Design the rail that carries six tap leads across the rear of a three-coil starting autotransformer. It also passes their clamping force down to the coils.

Datum: x from the middle coil's centre, y rearward from the core's centre, z from the coil tops. Coils stand at x = -130, 0 and 130.

- **Below:** one support per coil, 26 mm wide, reaching y = 92, top at z = 0. The windings end at z = -6; their air ducts open at y = 58.5 to 64.5, 73 to 79 and 84 to 90.
- **Leads:** 14 mm thick, rising 35 mm either side of each coil's centre, at y = 80.5 on the -x side and 71.5 on the +x side. They then run rearward with their undersides at z = 8.
- **Above:** an M6 stud over each coil's centre, at y = 88, reaches down to z = 4. Each presses the coil's two leads down with 670 N in all.
- **Switch wires:** a 4.4 mm bundle rises 17 mm to the -x side of each coil's centre, at y = 76.

Expect 130 °C, dust and 303 V between phases. Yearly need: 600.

Six live leads rest on this rail in dusty air, so it is GPO-3, a glass-polyester laminate that resists tracking. It is flat and routed from 8 mm sheet, which fills the height between supports and leads.

The 360 mm length runs 8 mm past the outermost leads. The inner edge lies at y = 80. That clears the upright part of the +x leads by 1.5 mm, lets the switch wires rise, and leaves two of the three ducts open above. The third has 6 mm of air under the rail.

The -x leads rise further out, so three notches, 16 mm wide and 8.5 mm deep, pass them with 1 mm to spare at each side. Their 2.5 mm corners suit a 4 mm cutter. Three 7.5 mm holes take the stud ends.

Each lead presses with 335 N, 22 mm outside its support's edge: 7.4 N·m. At a stud hole 18.5 mm of width remains, or 197 mm³, so the stress is 37 MPa. A 5 mm sheet would see 96 MPa, too near the laminate's strength.

The model, in OpenSCAD:

```openscad
// Lead rail. Here y = 0 is its inner edge, 80 mm rearward of the core's centre.

$fn = 96;

PITCH = 130;
LIMB = 65;  // width of limbs and lower yoke, for 1.67 T
LIMB_X = [-PITCH, 0, PITCH];
CORE_Z = 4;
WINDOW_Z = CORE_Z + LIMB;
END_BOARD_T = 2;
COIL_Z = WINDOW_Z + END_BOARD_T;
COIL_H = 162;
COIL_TOP = COIL_Z + COIL_H;
REAR_X = 35;
LEADS = [[REAR_X, 71.5],    // High tap
         [-REAR_X, 80.5]];  // Low tap; each rises over its own section
BOARD_TOP = 241;
BOARD_L = 360;
BOARD_R = 12;
BOARD_T = BOARD_TOP - COIL_TOP;  // fills the height from the coils' supports to the leads
BOARD_Y = 80;
BOARD_W = 26;
NOTCH_W = 16;
NOTCH_R = 2.5;
PRESS_Y = 88;
PRESS_HOLE = 7.5;

module board() {
    hull() {
        translate([-BOARD_L / 2, 0])
            square([BOARD_L, BOARD_W - BOARD_R]);
        for (x = [-1, 1] * (BOARD_L / 2 - BOARD_R))
            translate([x, BOARD_W - BOARD_R])
                circle(r = BOARD_R);
    }
}

module notch() {
    offset(r = NOTCH_R)
        square([NOTCH_W - 2 * NOTCH_R, 2 * NOTCH_W - 2 * NOTCH_R], center = true);
}

linear_extrude(height = BOARD_T)
    difference() {
        board();
        for (stem = LEADS, x = LIMB_X)
            translate([stem[0] + x, stem[1] - BOARD_Y - NOTCH_W / 2])
                notch();
        for (x = LIMB_X)
            translate([x, PRESS_Y - BOARD_Y])
                circle(d = PRESS_HOLE);
    }
```
